- Fixed body of a small servo motor: it holds the rotor's bearings, the wound core and the driver board, and bolts to a robot frame. Sizes in mm; z runs rearward from the output face.
- Bearings: outside 24 at z 5.25–10.25, and 21 at z 14.4–19.4. A 20.6 × 17 wave washer, 0.6 high as fitted, pushes the outer rings apart from just ahead of the rear one.
- Core: bore 33.4 with a flat at y = 14.3, z 5.25–15.25. Its winding reaches back to z 18.4. A plug bar, 20.4 × 3.8, centred at y = 16.47, passes rearward from it.
- Rotor ring: bore 56.2, ends at z 17.5.
- Board: diameter 44, cut off at y = ±18.8 and at x = −16.4 but for a tab, 15 wide, to x = −23; 5.3 holes on the frame's 20 square; underside at z 24.8, screws on a 28 square, sockets toward −x, 13.6 wide and down to z 19.6.
- Cover: register bore 47, seat at z 26.6, screws at y = ±21.5, one way on.
- Frame: four M2.5 on a 20 square at z 29, through 5.2 holes in the cover.
- Load: 4 N m, or 280 N at z 0, across the axis or rearward along it.
- 1,500 a year.

The two bearings and the core must share one axis, so I turn their seats in one chucking from 6061-T6 bar, then mill the driver's room.

The seats are 24.02 and 21.02, for retaining compound. Shoulders between them stop the front bearing and the wave washer. The tube is 33.34 outside, which leaves a 0.03 glue line to the core, and its flat at y = 14.27 clocks it. Fifteen blind 3.2 holes lighten the tube.

Four 5 mm posts stand right behind the tube's wall and run to z 29. Ribs hold them up to the board, which leaves 4.2 free. Pushed along the axis, 280 N puts 70 N on each, or 5 MPa. At 280 N across the axis the worst takes 280 × 29/28.3 = 287 N of pull and 70 N of shear: 46 MPa.

A 55.4 lip runs inside the rotor ring with 0.4 all round, to hinder dust. A 21 × 4.4 slot passes the plug bar. One off-centre peg lets the cover on one way only.

CAD program (FreeCAD, mm):

```python
"""Base. Bearing tube and stator seat in front; driver housing and mounting posts behind."""

import math
import FreeCAD as App
import Part
from FreeCAD import Vector

BODY_D = 57.96  # 58 0/-0.05 once coated
HOUSING_D = 48.96  # 49 0/-0.05 once coated
ROTOR_L = 17.5
BODY_L = 21
OVERALL_L = 29
RUNNING_GAP = 0.5
LEAD_IN = 0.3
EDGE_BREAK = 0.2
RIM_CHAMFER = 0.5
M1_6 = 1.6
M2 = 2
M2_5 = 2.5
STATOR_BORE = 33.4
KEY_FLAT = 14.3  # from the axis to the flat, toward +y, that clocks the stack
SHEET_T, SHEETS = 0.2, 50
STACK_L = SHEETS * SHEET_T
GLUE_LINE = 0.03
CAP_T = 3
STACK_FRONT = (CAP_T + ROTOR_L - STACK_L) / 2
STACK_REAR = STACK_FRONT + STACK_L
FRONT_BEARING = (15, 17.9, 21.1, 24)  # 6802-ZZ
REAR_BEARING = (12, 14.9, 18.1, 21)  # 6801-ZZ
BEARING_W = 5
FRONT_BEARING_Z, REAR_BEARING_Z = STACK_FRONT, 14.4
SEAT_PLAY = 0.02
FRONT_SEAT_D, REAR_SEAT_D = FRONT_BEARING[-1] + SEAT_PLAY, REAR_BEARING[-1] + SEAT_PLAY
TUBE_SHOULDER_D = 22
WAVE_FITTED = 0.6
WAVE_SEAT_Z, WAVE_SEAT_BORE, WAVE_SEAT_T = REAR_BEARING_Z - WAVE_FITTED, 17.4, 1.3
RELIEF_W = 1.2
FLANGE_FRONT = ROTOR_L + RUNNING_GAP
TUBE_D = STATOR_BORE - 2 * GLUE_LINE
TUBE_FLAT = KEY_FLAT - GLUE_LINE
STACK_SEAT_D = 35.4
LIGHTENING_D, LIGHTENING_DEPTH, LIGHTENING_PCD = 3.2, 12.5, 28.7
LIGHTENING_HOLES, LIGHTENING_PITCH = 15, 20
LIP_D, LIP_BORE, LIP_FRONT = 55.4, 53.4, 16.5
WEB_FRONT, FLOOR_Z = 18.5, 19.5
SEAM_Z, COVER_SEAT_Z = 25.8, 26.6
REGISTER_D, REGISTER_PLAY = 47, 0.08
PEG_AT, PEG_D, PEG_H = (-19, 11.1), 2, 1  # the cover goes on one way only
ROOM_D, ROOM_FLAT, ROOM_CORNER, ROOM_STEP = 45.4, 16.9, 1.6, 0.2
PORT_W = 16.5
MOUNT_SQUARE, MOUNT_DEPTH = 20, 8  # M2.5
POST_D = 5
PIN_SLOT_L, PIN_SLOT_W = 21, 4.4
COVER_SCREW_PCD, COVER_BOSS_D, COVER_THREAD_L = 43, 4.6, 4.4
BOARD_SCREW_SQUARE, BOARD_THREAD_L = 28, 3.6
BOARD_Z = 24.8
PIN_Y = TUBE_FLAT + PIN_SLOT_W / 2


def turned_by(x, y, angle):
    """The point (x, y) turned about the axis."""
    c, s = math.cos(math.radians(angle)), math.sin(math.radians(angle))
    return x * c - y * s, x * s + y * c


def square(side):
    return [(sx * side / 2, sy * side / 2) for sx, sy in ((1, 1), (-1, 1), (-1, -1), (1, -1))]


POSTS = square(MOUNT_SQUARE)
BOARD_SCREWS = square(BOARD_SCREW_SQUARE)
COVER_SCREWS = [(0, COVER_SCREW_PCD / 2), (0, -COVER_SCREW_PCD / 2)]
LIGHTENING = [turned_by(0, -LIGHTENING_PCD / 2, (k - LIGHTENING_HOLES // 2) * LIGHTENING_PITCH) for k in range(LIGHTENING_HOLES)]


def chamfered(corners):
    """A turned contour of (diameter, z); a third number chamfers that corner."""
    points = []
    for k, (d, z, *size) in enumerate(corners):
        if not size:
            points.append((d, z))
            continue
        for other in (corners[k - 1], corners[(k + 1) % len(corners)]):
            share = size[0] / math.hypot((other[0] - d) / 2, other[1] - z)
            points.append((d + (other[0] - d) * share, z + (other[1] - z) * share))
    return points


def half_section(corners):
    """The face that a turned piece is revolved from."""
    points = [Vector(d / 2, 0, z) for d, z in chamfered(corners)]
    return Part.Face(Part.makePolygon(points + points[:1]))


def slot(start, end, width, z, height):
    """An upright slot between two end centres."""
    a, b = Vector(*start, z), Vector(*end, z)
    along = (b - a).normalize() * (width / 2)
    side = Vector(-along.y, along.x, 0)
    outline = Part.Wire([
        Part.LineSegment(a - side, b - side).toShape(),
        Part.Arc(b - side, b + along, b + side).toShape(),
        Part.LineSegment(b + side, a + side).toShape(),
        Part.Arc(a + side, a - along, a - side).toShape()])
    return Part.Face(outline).extrude(Vector(0, 0, height))


def round_room(radius, boss_radius, z, height):
    """The round wall with the two cover bosses, the corners between them rounded."""
    boss = Vector(0, COVER_SCREW_PCD / 2, 0)
    reach = radius - ROOM_CORNER
    y = (reach ** 2 + boss.y ** 2 - (boss_radius + ROOM_CORNER) ** 2) / (2 * boss.y)
    centre = Vector(math.sqrt(reach ** 2 - y ** 2), y, 0)
    wall_end = centre * (radius / reach)
    boss_end = boss + (centre - boss) * (boss_radius / (boss_radius + ROOM_CORNER))
    middle = centre + (wall_end + boss_end - centre * 2).normalize() * ROOM_CORNER

    def at(p, sx, sy):
        return Vector(sx * p.x, sy * p.y, z)

    arcs = []
    for s in (1, -1):
        arcs.append(Part.Arc(at(wall_end, s, -1), Vector(s * radius, 0, z), at(wall_end, s, 1)))
        arcs.append(Part.Arc(at(boss_end, -1, s), Vector(0, s * (boss.y - boss_radius), z), at(boss_end, 1, s)))
    for sx, sy in square(2):
        arcs.append(Part.Arc(at(wall_end, sx, sy), at(middle, sx, sy), at(boss_end, sx, sy)))
    outline = Part.Wire(Part.sortEdges([arc.toShape() for arc in arcs])[0])
    return Part.Face(outline).extrude(Vector(0, 0, height))


def driver_room(floor, ribs=False):
    """The driver's room in base and cover, open toward the sockets. Under the board the wall steps in, and ribs tie the posts to it."""
    step = ROOM_STEP if ribs else 0
    radius, flat = ROOM_D / 2 - step, ROOM_FLAT - step
    height = OVERALL_L - floor
    room = round_room(radius, COVER_BOSS_D / 2 + step, floor, height)
    room = room.cut(Part.makeBox(ROOM_D, ROOM_D, height, Vector(-flat - ROOM_D, -ROOM_D / 2, floor)))
    for x, y in POSTS if ribs else []:
        room = room.cut(slot((x, y), (3 * x, 3 * y), POST_D + 2 * step, floor, height))
    room = room.removeSplitter()
    on_wall = []
    for e in room.Edges:
        c = e.CenterOfMass
        # the corners at the cover bosses, near x = 0, are round already
        if e.BoundBox.ZLength > 1 and abs(c.x) > ROOM_D / 4 and (math.hypot(c.x, c.y) > radius - 0.01 or c.x < 0.01 - flat):
            on_wall.append(e)
    room = room.makeFillet(ROOM_CORNER, on_wall)
    port = Part.makeBox(PORT_W, PORT_W - 2 * step, height, Vector(-flat - PORT_W, step - PORT_W / 2, floor))
    room = room.fuse(port).removeSplitter()
    at_port = [e for e in room.Edges if e.BoundBox.ZLength > 1
               and math.dist((e.CenterOfMass.x, abs(e.CenterOfMass.y)), (-flat, PORT_W / 2 - step)) < 0.01]
    return room.makeFillet(RIM_CHAMFER, at_port)


register_d, mouth_d = REGISTER_D - REGISTER_PLAY, REAR_SEAT_D + 2 * RIM_CHAMFER
shoulder = FRONT_BEARING_Z + BEARING_W
base = half_section([
    (FRONT_SEAT_D, STACK_FRONT, LEAD_IN), (TUBE_D, STACK_FRONT, LEAD_IN), (TUBE_D, STACK_REAR - RELIEF_W),
    (TUBE_D - 2 * LEAD_IN, STACK_REAR - RELIEF_W), (TUBE_D - 2 * LEAD_IN, STACK_REAR), (STACK_SEAT_D, STACK_REAR),
    (STACK_SEAT_D, WEB_FRONT), (LIP_BORE, WEB_FRONT), (LIP_BORE, LIP_FRONT), (LIP_D, LIP_FRONT, LEAD_IN), (LIP_D, FLANGE_FRONT),
    (BODY_D, FLANGE_FRONT, EDGE_BREAK), (BODY_D, BODY_L, LEAD_IN), (HOUSING_D, BODY_L), (HOUSING_D, SEAM_Z, EDGE_BREAK),
    (register_d, SEAM_Z), (register_d, COVER_SEAT_Z, EDGE_BREAK), (mouth_d, COVER_SEAT_Z),
    (mouth_d, FLOOR_Z), (REAR_SEAT_D, FLOOR_Z - RIM_CHAMFER), (REAR_SEAT_D, WAVE_SEAT_Z), (WAVE_SEAT_BORE, WAVE_SEAT_Z),
    (WAVE_SEAT_BORE, WAVE_SEAT_Z - WAVE_SEAT_T), (TUBE_SHOULDER_D, WAVE_SEAT_Z - WAVE_SEAT_T),
    (TUBE_SHOULDER_D, shoulder), (FRONT_SEAT_D, shoulder)]).revolve(Vector(0, 0, 0), Vector(0, 0, 1), 360)
# flat that clocks the stator
base = base.cut(Part.makeBox(STATOR_BORE, STATOR_BORE, STACK_L, Vector(-STATOR_BORE / 2, TUBE_FLAT, STACK_FRONT)))
base = base.cut([Part.makeCylinder(LIGHTENING_D / 2, LIGHTENING_DEPTH, Vector(x, y, STACK_FRONT)) for x, y in LIGHTENING])
# driver's room, above and below the board
for floor, ribs in ((BOARD_Z, False), (FLOOR_Z, True)):
    base = base.cut(driver_room(floor, ribs))
pin_x = (PIN_SLOT_L - PIN_SLOT_W) / 2
base = base.cut(slot((-pin_x, PIN_Y), (pin_x, PIN_Y), PIN_SLOT_W, STACK_REAR, FLOOR_Z - STACK_REAR))
base = base.fuse(Part.makeCylinder(PEG_D / 2, PEG_H, Vector(*PEG_AT, COVER_SEAT_Z)))
# posts: they centre the board, and their tips pass through the cover to the mounting face
base = base.multiFuse([Part.makeCylinder(POST_D / 2, OVERALL_L - BOARD_Z, Vector(x, y, BOARD_Z)) for x, y in POSTS])
base = base.removeSplitter()
base = base.makeChamfer(LEAD_IN, [e for e in base.Edges if e.CenterOfMass.z > OVERALL_L - 0.01])
for places, z, d, depth in ((POSTS, OVERALL_L, M2_5, MOUNT_DEPTH), (COVER_SCREWS, COVER_SEAT_Z, M2, COVER_THREAD_L),
                            (BOARD_SCREWS, BOARD_Z, M1_6, BOARD_THREAD_L)):
    base = base.cut([Part.makeCylinder(d / 2, depth, Vector(x, y, z - depth)) for x, y in places])

result = base.removeSplitter()
Part.show(result)
```
